- We need 120 a year of the plate that carries an unbalance motor on the side of a vibrating screen.
- Datum: the middle of the motor's footprint; x along its shaft, y downhill.
- Motor: two feet, each from 15 to 66 mm either side of the middle and 156 mm wide. Four M12 bolts on 90 (x) x 125 (y) mm reach 16 mm below the feet.
- A steel tube, 42.4 mm outside, crosses the machine through this plate at y -12.4. It carries the motor's moment, so its joint must be as strong as the tube. It ends 1 mm below the feet.
- Behind the plate, supports 10 mm wide and 10 mm high run round its edge on the wall. One lower corner is filled in, with a hole round the bolt there.
- Load: 2,000 N turning round the shaft at 24 Hz, 73 mm above the feet.
- The motors on both sides must lie parallel, after all welding.

Welding the tube in will pull this plate out of flat, yet the feet must bear evenly. So it is laser cut from S235 with an allowance, welded in, and only then faced to 14 mm, drilled and tapped. Both motors then lie parallel.

The tube's hole is 42.8 mm, with a 90° bevel 12 mm deep that leaves a 2 mm land for a full-penetration weld. The groove is 67 mm across and reaches under the feet, which is another reason to face it after welding.

The overturning load on a bolt is 2,000 x 73 / 125 / 2 = 584 N. The M12 threads run through all 14 mm, more than one diameter. The bolts stand 2 mm out behind, clear of the supports.

That clearance sets the width. Bolts on 125 mm take up 137 mm; two 10 mm supports and 4 mm of room at each side make 165 mm. The length is 210 mm.

The model, in CadQuery:

```python
"""Motor seat. The cross tube is welded into its bevel with full penetration. Faced after that, so that the motor's two feet bear evenly."""

import math
import cadquery as cq


def cos(degrees):
    return math.cos(math.radians(degrees))


WAIST_LOW = 325
WAIST_TOP = 450
TUBE_HOLE_D = 42.8
TUBE_Z = (WAIST_LOW + WAIST_TOP) / 2
MOTOR_Z = 378
MOTOR_TILT = 40
SEAT_LENGTH, SEAT_WIDTH, SEAT_CORNER = 210, 165, 2
SEAT_THICK = 14
TUBE_BEVEL = 12
TUBE_RISE = (TUBE_Z - MOTOR_Z) / cos(MOTOR_TILT)
MOTOR_BOLTS = (90, 125)

seat = (
    cq.Workplane("XY", origin=(0, 0, -SEAT_THICK))
    .box(SEAT_LENGTH, SEAT_WIDTH, SEAT_THICK, centered=(True, True, False))
    .edges("|Z")
    .fillet(SEAT_CORNER)
    .faces(">Z")
    .workplane(origin=(0, 0, 0))
    .pushPoints([(0, -TUBE_RISE)])
    .cskHole(TUBE_HOLE_D, TUBE_HOLE_D + 2 * TUBE_BEVEL, 90)
    .rarray(*MOTOR_BOLTS, 2, 2)
    .hole(12)  # M12
)

result = seat
```
